In a breaker's over-centre mechanism, one pin joins the knee of the links and takes the pull of the two springs that snap it over. Measured along the pin from its middle, a lower link 3 thick turns on it at 0 (bore 5.1), two upper links hold it fast at 1.6 to 3.6 on each side (bores 5.0), and the springs hook on at ±9.8 with open loops of 1.8 mm wire, 4.2 inside, each pulling up to 150 N. The legs of a lever pass at ±15.6, and 6,000 pins are needed a year.

The pin has to be fast in two links, free in the third, and keep two spring loops in place. It also has to pass through all three links from one side, so it can't carry collars. Grooves do the job instead: 4 mm in diameter and 2 wide at ±9.8, for the 1.8 mm wire.

The shank is 5.03, a light press in the 5.0 bores and free in the 5.1 one. One end has a 0.4 chamfer to start it. At 26 long the pin ends 2.6 short of the lever's legs on each side.

Each spring pulls 6.2 mm outside its upper link: 150 x 6.2 / 12.5 = 74 MPa in bending. Free-cutting steel carries that, and shank and grooves are turned from bar.

The part in CadQuery (millimetres):

```python
"""Knee pin."""

import cadquery as cq

TIGHT = 0.03  # interference of a pressed stud
LEAD_IN = 0.4  # chamfer at the end of a shaft
SIDES = (-1, 1)
PIN = 5
KNEE_PIN_L = 26
HOOK_GROOVE = (4, 2)
MAIN_SPRING_X = 9.8

length = KNEE_PIN_L
shank = (PIN + TIGHT) / 2

groove, width = HOOK_GROOVE
pin = cq.Workplane("XY").cylinder(length, shank).faces("<Z").edges().chamfer(LEAD_IN)
for s in SIDES:
    ring = (
        cq.Workplane("XY", origin=(0, 0, s * MAIN_SPRING_X - width / 2))
        .circle(PIN)
        .circle(groove / 2)
        .extrude(width)
    )
    pin = pin.cut(ring)

result = pin
```
